Two members tie the frame plates of a spraying drone together, one ahead of its lift-out tank and one behind. The rear one also guides the bolt that holds the tank down.

Datum: the lower plate's top face, the middle of the member's length, and its face toward the tank.
- Plates: 40 mm apart. M3 screws enter from above and below, 20 mm either side of the middle and 9 mm behind the tank-side face.
- Bolt (rear only): 24 x 12 mm with 3 mm corners, its underside 4.2 mm above the lower plate. It slides 9 mm toward and away from the tank, and pushes upward on its guide with up to 290 N.
- Room (front only): a coupling begins 15.2 mm behind the tank-side face.
- Splashes of pesticide.
- 2,000 a year.

A channel suits this: its flanges lie on the two plates and take the screws, and its web faces the tank and guides the bolt. It is sawn 56 mm long from extruded aluminium 6063-T6, 40 mm high and 15 mm deep, which just stays clear of the coupling.

The flanges are 4 mm thick, so an M3 thread gets eight turns and no nuts are needed. The web is 2 mm.

The bolt's window is milled 24.4 x 12.4 mm, which leaves 0.2 mm all round for sliding. Its lower edge is level with the lower flange's inner face. The bolt bears on the straight 18 mm of the upper edge: 290 / (18 x 2) = 8 MPa.

Only the rear member needs the window. Both get it, so there is one part to make and stock, and neither can be fitted at the wrong end.

The model, in OpenSCAD:

```openscad
// Cross member. Both are alike.
//
// x runs along its length, and the tank lies toward +y. z = 0 is midway between
// the plates, 20 above the lower plate's top face.

$fn = 96;

FRAME_GAP = 40;
RAIL_DEPTH = 15;
RAIL_WEB = 2;
RAIL_FLANGE = 4;
RAIL_SCREW_IN = 9;
CROSS_LENGTH = 56;
CROSS_SCREWS = [-20, 20];
SCREW_D = 3;
BOLT_WIDTH = 24;
BOLT_HEIGHT = 12;
BOLT_R = 3;
BOLT_PLAY = 0.2;
eps = 0.01;

HALF_GAP = FRAME_GAP / 2;
RAIL_SECTION = [
    [0, -HALF_GAP],
    [0, HALF_GAP],
    [-RAIL_DEPTH, HALF_GAP],
    [-RAIL_DEPTH, HALF_GAP - RAIL_FLANGE],
    [-RAIL_WEB, HALF_GAP - RAIL_FLANGE],
    [-RAIL_WEB, RAIL_FLANGE - HALF_GAP],
    [-RAIL_DEPTH, RAIL_FLANGE - HALF_GAP],
    [-RAIL_DEPTH, -HALF_GAP]
];

BOLT_Z = RAIL_FLANGE + BOLT_PLAY - HALF_GAP;

module rail() {
    rotate([90, 0, 90])
        linear_extrude(CROSS_LENGTH, center = true)
            polygon(RAIL_SECTION);
}

// The bolt's section with play all round, in x, z.
module cross_window() {
    hull()
        for (x = [BOLT_R - BOLT_WIDTH / 2, BOLT_WIDTH / 2 - BOLT_R],
             z = [BOLT_Z + BOLT_R, BOLT_Z + BOLT_HEIGHT - BOLT_R])
            translate([x, z])
                circle(BOLT_R + BOLT_PLAY);
}

// Threaded right through both flanges.
module cross_holes() {
    for (x = CROSS_SCREWS)
        translate([x, -RAIL_SCREW_IN, 0])
            cylinder(d = SCREW_D, h = FRAME_GAP + 2 * eps, center = true);
}

difference() {
    rail();
    rotate([90, 0, 0])
        translate([0, 0, -eps])
            linear_extrude(RAIL_WEB + 2 * eps)
                cross_window();
    cross_holes();
}
```
